Background: an LED array of 150 W is clamped under the roof of a small die-cast lamp pod on a drone. This part sits on top of the roof and gives the heat to the rotors' wash. Datum: the centre of its seat.

- Seat: flat, 36.4 x 31.4 mm, sunk 0.5 mm into the roof.
- The array's four M2 screws come up through the roof at ±12.5, ±3.5 and stand 2.5 mm above the seat.
- No water may reach the LED through the screw holes. The sink is bedded on the seat in heat-conducting silicone, which seals the joint round them.
- Heat at full power: 98 W. The lamp dims itself to 60 % at 65 °C and is off at 80 °C.
- Air comes from above and from the side, its direction shifting. Rain; nights at 25 °C.
- It is carried in flight, so grams count. 6,000 a year.

Air that changes direction suits pins better than fins. I extrude a section of seven fins in 6063, which conducts about twice as well as a casting alloy, and saw three slots across it. That leaves 28 pins of 1.5 x 5 mm on a base of 31.5 x 26 mm, 19.5 mm high in all and about 16 g. The slots stop 1.2 mm above the seat.

The screws need thread, yet the holes must not leak. The section is therefore 4.8 mm thick between the outer two fins at each end. The M2 holes are blind there, tapped 3.1 mm deep for 2.5 mm of screw. That stops water from above; the silicone under the sink stops what stands in the sunk seat.

The sink does not hold full power. The pod sheds an estimated 0.6 W/K, so 98 W would mean a rise of 163 K. About 29 W of heat, from 45 W of lamp power, lasts on a 25 °C night. At 65 °C the lamp has already dimmed; if its dimming runs in a straight line, full power lasts only up to 55 °C. On such a night that takes 98 W / 30 K = 3.27 W/K, over five times as much. Of the 0.6 W/K the sink sheds about 0.37, and the rest of the pod does not grow with it. A sink that spreads out past the roof would need at least (3.27 - 0.23) / 0.37 = 8.2 times the pins: some 610 cm² of surface instead of 74, and 130 g or more.

Even that falls short. At 98 W, about 3 K are lost in the 2 mm of roof over the array, and 6 K in 0.1 mm of silicone at 2 W/mK. The 21 K left take 98 W / 21 K = 4.67 W/K, or 12 times the pins, on a base some 108 mm square. To spread the heat over such a base costs roughly 10 K more, even at 6 mm thick. The last 11 K then take 8.9 W/K, or 23 times the pins: about 580 g a pod with a base 6 mm thick, and 1.7 kg for the drone's three, while the whole aircraft is to weigh 920 g. I find no sink within this brief that holds full power and can be carried, so the model keeps the small one with 28 pins.

The lead engineer must choose before it is made. Either the lamp gives about 45 W for good on a 25 °C night, and more only in bursts; this sink does for that. Or it starts to dim at 85 °C instead of 55 °C, if its LEDs bear that. This leaves 60 - 9 = 51 K and takes 98 W / 51 K = 1.92 W/K: still 4.6 times the pins and some 73 g a pod, with the drop in the base on top. Both ease a need of the brief, so I take neither myself. Whichever it is, a sample must show that the lamp holds the chosen power in air of 25 °C.

Black anodising protects the pins from the weather.

CAD program (CadQuery, mm):

```python
"""Heat sink."""

import math
import cadquery as cq

FINS, FIN_T, FIN_PITCH, PINS, PIN_W, PIN_GAP, SINK_BASE, SINK_H = 7, 1.5, 5, 4, 5, 2, 3, 19.5
SINK_WEB = 1.2  # left under the cross cuts
SINK_L = (FINS - 1) * FIN_PITCH + FIN_T
SINK_W = PINS * (PIN_W + PIN_GAP) - PIN_GAP
LED_SCREWS, SINK_LAND, SINK_TAP = (5 * FIN_PITCH, PIN_W + PIN_GAP), 4.8, (3.1, 3.7)  # blind, in a land between the outer pins; tapped and drilled depths


def lean(rise, degrees):
    return rise * math.tan(math.radians(degrees))


def drilled(d, depth):
    """A drill's hole from z = 0 along +z, with its 118 degree point."""
    profile = [(0, 0), (d / 2, 0), (d / 2, depth), (0, depth + lean(d / 2, 31))]
    return cq.Workplane("XZ").polyline(profile).close().revolve(360, (0, 0, 0), (0, 1, 0))


def sink_profile():
    """The extruded section across x, with its base on z = 0."""
    roots, points = [0, SINK_LAND, *[SINK_BASE] * (FINS - 3), SINK_LAND, 0], []
    for k in range(FINS):
        x = -SINK_L / 2 + k * FIN_PITCH
        points += [(x, roots[k]), (x, SINK_H), (x + FIN_T, SINK_H), (x + FIN_T, roots[k + 1])]
    return points


sink = cq.Workplane("XZ").polyline(sink_profile()).close().extrude(SINK_W / 2, both=True)

cross_cuts = (
    cq.Workplane("XY", origin=(0, 0, SINK_WEB))
    .rarray(1, PIN_W + PIN_GAP, 1, PINS - 1)
    .rect(SINK_L, PIN_GAP)
    .extrude(SINK_H)
)
sink = sink.cut(cross_cuts)

screws = cq.Workplane("XY").rarray(*LED_SCREWS, 2, 2)
drill = drilled(1.6, SINK_TAP[1]).val()
sink = sink.cut(screws.circle(2 / 2).extrude(SINK_TAP[0]))  # M2
sink = sink.cut(screws.eachpoint(lambda loc: drill.moved(loc)))

result = sink
```
